The operator's handle winds this spring, and the spring then closes the breaker in one snap. It needs at least 9 J over a 60° stroke. At rest it must already push with about 7 N m. Fully wound it may not pass 11 N m, or the handle gets too heavy.

It sits round an arbor of 31 diameter, between two flanges whose facing sides are 62 apart. Each flange has one 5.5 hole parallel to the axis, 20.6 from it. Seen from the front, and measured clockwise from the left horizontal, the front hole is at 60° and the rear one at 30° at rest. Winding turns the front flange another 60° clockwise. The front flange is 6 thick, the rear one 10. Below the axis latches leave a radius of 21.9, elsewhere there is 26. Indoors, 400 a year.

A torsion coil fits the space round the arbor. Square wire stores more than round in the same room, so I use 4 x 4 oil-tempered chrome-silicon wire, formed on the bender.

Fitted at rest, the coil has eleven turns on a mean radius of 19, which give about 56 N mm per degree. With 130° of preload, that makes 7.3 N m at rest and 10.7 N m after 60° more, or 9.4 J. The stress reaches about 1,110 MPa.

Formed to its fitted shape, the spring would have no preload, and would give only 3.4 N m fully wound and 1.8 J. So it leaves the bender with 130° less, and the program draws it so: about 10.6 turns between the bends, on a mean radius of 19.65 and in the same length, with the front leg 100° anticlockwise from the rear one, seen from the front. Fitting turns the front leg those 130° clockwise.

The coil is left-handed, so winding tightens it. Its bore is 35.3 free and 34 fitted; the handle shrinks it only to about 33.4, and it stays clear of the arbor. Outside it measures 42 when fitted, inside the latches. Its pitch is then 4.3, which leaves room for the sixth of a turn it gains.

Both ends bend on an 8 radius into legs along the axis, which drop into the flanges' holes without clamps. The finish is phosphate, because plating could embrittle wire at this stress.

The part in CadQuery (millimetres):

```python
"""Closing spring, drawn free, as it leaves the bender; fitting winds in its 130° of preload. Left-handed, so that the handle winds it tighter; its legs lie along the axis.

Its origin is on the axis, at the front end of the coil; z runs to the rear. With the front leg in line with its hole, x points 37.8° clockwise from the left horizontal, seen from the front.
"""

import math
import cadquery as cq


def bearing(origin, point):
    return math.degrees(math.atan2(point[1] - origin[1], point[0] - origin[0]))


COIL_WIRE = 4
COIL_EDGE = 0.5
COIL_R = 19.65  # free; 19 when fitted
COIL_PITCH = 4.445  # free; 4.3 when fitted, in the same length
COIL_TURNS = 11  # fitted at rest, as are the leg angles
COIL_PRELOAD = 130  # degrees, wound in when it is fitted
LEG_BEND = 8
LEG_L = 8.5
LEG_ANGLES = (60, 30)
LEG_LEAD = bearing((0, 0), (COIL_R, LEG_BEND))
COIL_ANGLE = 360 * COIL_TURNS + LEG_ANGLES[0] - LEG_ANGLES[1] - COIL_PRELOAD - 2 * LEG_LEAD
COIL_L = COIL_PITCH * COIL_ANGLE / 360
X = cq.Vector(1, 0, 0)
Z = cq.Vector(0, 0, 1)

section = cq.Sketch().rect(COIL_WIRE, COIL_WIRE).vertices().fillet(COIL_EDGE)

coil = cq.Wire.makeHelix(COIL_PITCH, COIL_L, COIL_R, lefthand=True)
runs = [(coil, X)]
for end, out in ((0, -1), (1, 1)):
    start, heading, along = coil.positionAt(end), coil.tangentAt(end) * out, Z * out
    outward = heading.cross(Z)
    bend_end = start + (heading + along) * (LEG_BEND / outward.Length)
    leg_end = cq.Vector(bend_end.x, bend_end.y, start.z) + along * (LEG_BEND + LEG_L)
    bend = cq.Edge.makeTangentArc(start, heading, bend_end)
    leg = cq.Edge.makeLine(bend_end, leg_end)
    runs += [(bend, outward), (leg, outward)]

part = cq.Workplane("XY")
for run, outward in runs:
    plane = cq.Plane(origin=run.positionAt(0), xDir=outward, normal=run.tangentAt(0))
    part = part.union(cq.Workplane(plane).placeSketch(section).sweep(run, isFrenet=True))

result = part
```
